Background: a spraying drone makes its drops by throwing liquid off a spinning disc under each rotor. Heights are measured down from the shoulder of the motor's shaft.

Requirements:
- Shaft: 4 mm with one flat, 3.5 mm across it, for 10.2 mm below the shoulder. Above the shoulder it is 4 mm round, so the shoulder is only the 0.5 mm step where the flat ends. An M3 stud, 3.3 mm long, follows the flat, for a nut that clamps the disc up against the shaft.
- Feed: liquid runs down round the shaft through a 15 mm opening, whose lower face is 5 mm below the shoulder. The foot round it is 30 mm across.
- Flow up to 1.5 litres a minute.
- Speed up to 16,000 rpm. The motor gives 0.032 N m.
- Drops from 120 to 250 microns, set by speed, as even as possible.
- Pesticides and rinsing water.
- 16,000 discs a year.

Torque limits the diameter. Liquid leaving a 27 mm radius at 16,000 rpm takes 0.025 kg/s x 0.027² x 1,675 = 0.031 N m, just inside the motor's 0.032. So the disc is 54 mm across, with a rim speed of 45 m/s.

Acetal resists the liquids and moulds accurately. Spinning stresses it by only about 3 MPa (density times rim speed squared), so a 1.6 mm plate is enough.

An 8.4 mm hub rises 10.2 mm, to 0.3 mm below the shaft's shoulder. Its draft makes it 8.2 mm at the feed opening, where it leaves a 3.4 mm ring, through which the liquid falls near the centre. From 10 mm radius outward, 24 ribs, 1 mm wide and 1.6 mm high, bring it up to speed and share it out. They pass 2.3 mm below the foot. At the rim, 48 teeth, 1 mm deep, give the liquid points to leave from.

The bore has the shaft's flat. Its draft narrows it from 4.24 mm at the top to about 4.03 mm at its floor, where it centres the disc. Drop size remains to be tested.

The nut clamps the disc by the floor of its bore. With a bore open right through, the hub's 4.24 mm mouth would meet the shoulder only at the flat, on a sliver 0.38 mm wide and 0.6 mm² in area. Acetal yields there at about 40 N (65 MPa), while an M3 nut turned to only 0.1 N m pulls about 170 N. So the bore has a floor 0.8 mm thick with a 3.2 mm hole, clamped between the shaft's end and the nut, and the hub ends short of the shoulder. The floor stands 0.5 mm below the plate and leaves the nut 2.5 mm of stud. The shaft's end bears on 3.7 mm², so 170 N presses the floor at 46 MPa; the nut must not be turned tighter than 0.1 N m. Acetal creeps under such a lasting pressure and the nut's pull fades, so its thread is also secured with a removable threadlocker, applied anew whenever the disc is refitted. Without it the nut can work loose and let go of the spinning disc.

The part in build123d (millimetres):

```python
"""Atomiser disc, as it hangs: z points up, and the shoulder of the motor's shaft lies at z = -108."""

import math
from build123d import *

UP = (0, 0, 1)
DRAFT = 1
DISC_D, DISC_Z, DISC_HUB, DISC_RIBS = 54, -118.5, -108.3, 24  # the hub ends short of the shoulder
SHAFT_END, FLOOR_T = -118.2, 0.8  # the nut clamps the bore's floor against the shaft's end


def slope(degrees):
    return math.tan(math.radians(degrees))


def polar(radius, degrees):
    return radius * math.cos(math.radians(degrees)), radius * math.sin(math.radians(degrees))


def outline(corners, plane=Plane.XY, inset=0, holes=()):
    """A sketch through corners (x, y) or (x, y, radius), less round holes (x, y, d)."""
    points = [corner[:2] for corner in corners]
    clockwise = sum(p[0] * q[1] - q[0] * p[1] for p, q in zip(points, points[1:] + points[:1])) < 0
    with BuildSketch(plane) as sketch:
        with BuildLine():
            Polyline(points[::-1] if clockwise else points, close=True)
        make_face()
        for x, y, *radius in corners:
            if any(radius):
                fillet(sketch.vertices().sort_by_distance((x, y, 0))[0], radius[0])
        if inset:
            offset(amount=-inset, kind=Kind.INTERSECTION)
        for x, y, d in holes:
            with Locations((x, y)):
                Circle(d / 2, mode=Mode.SUBTRACT)
    return sketch.sketch


def turned(profile, at=(0, 0, 0), along=UP, mode=Mode.ADD):
    """Revolves a profile of (radius, height) corners."""
    base = Plane(origin=at, z_dir=along)
    return revolve(outline(profile, Plane(origin=at, x_dir=base.x_dir, z_dir=-base.y_dir)), Axis(at, along), mode=mode)


def posts(places, d, root, tip, draft=DRAFT, mode=Mode.ADD):
    """Upright bosses or cored holes, d across at the root and drafted toward the tip."""
    post = turned([(0, root), (d / 2, root), (d / 2 - abs(tip - root) * slope(draft), tip), (0, tip)], mode=Mode.PRIVATE)
    with Locations(*places):
        add(post, mode=mode)


def flatted(d, flat, z):
    """The section of a shaft or bore with one flat, which faces +x."""
    with BuildSketch(Plane.XY.offset(z)) as section:
        Circle(d / 2)
        with Locations((flat, 0)):
            Rectangle(d, d, mode=Mode.SUBTRACT)
    return section.sketch


with BuildPart() as disc:
    with BuildSketch(Plane.XY.offset(DISC_Z)):  # the rim's teeth shed even drops
        Polygon(*[polar(DISC_D / 2 - k % 2, k * 90 / DISC_RIBS) for k in range(4 * DISC_RIBS)], align=None)
    extrude(amount=1.6)
    with BuildSketch(Plane.XY.offset(DISC_Z)):
        with PolarLocations(17.5, DISC_RIBS):
            Rectangle(15, 1)
    extrude(amount=3.2)
    posts([(0, 0)], 8.4, DISC_Z, DISC_HUB)
    posts([(0, 0)], 8.4, DISC_Z, SHAFT_END - FLOOR_T)
    extrude(flatted(4.24, 3.74, DISC_HUB), SHAFT_END - DISC_HUB, taper=0.6, mode=Mode.SUBTRACT)
    posts([(0, 0)], 3.2, SHAFT_END, SHAFT_END - FLOOR_T, 0, Mode.SUBTRACT)  # for the shaft's stud

result = disc.part
```
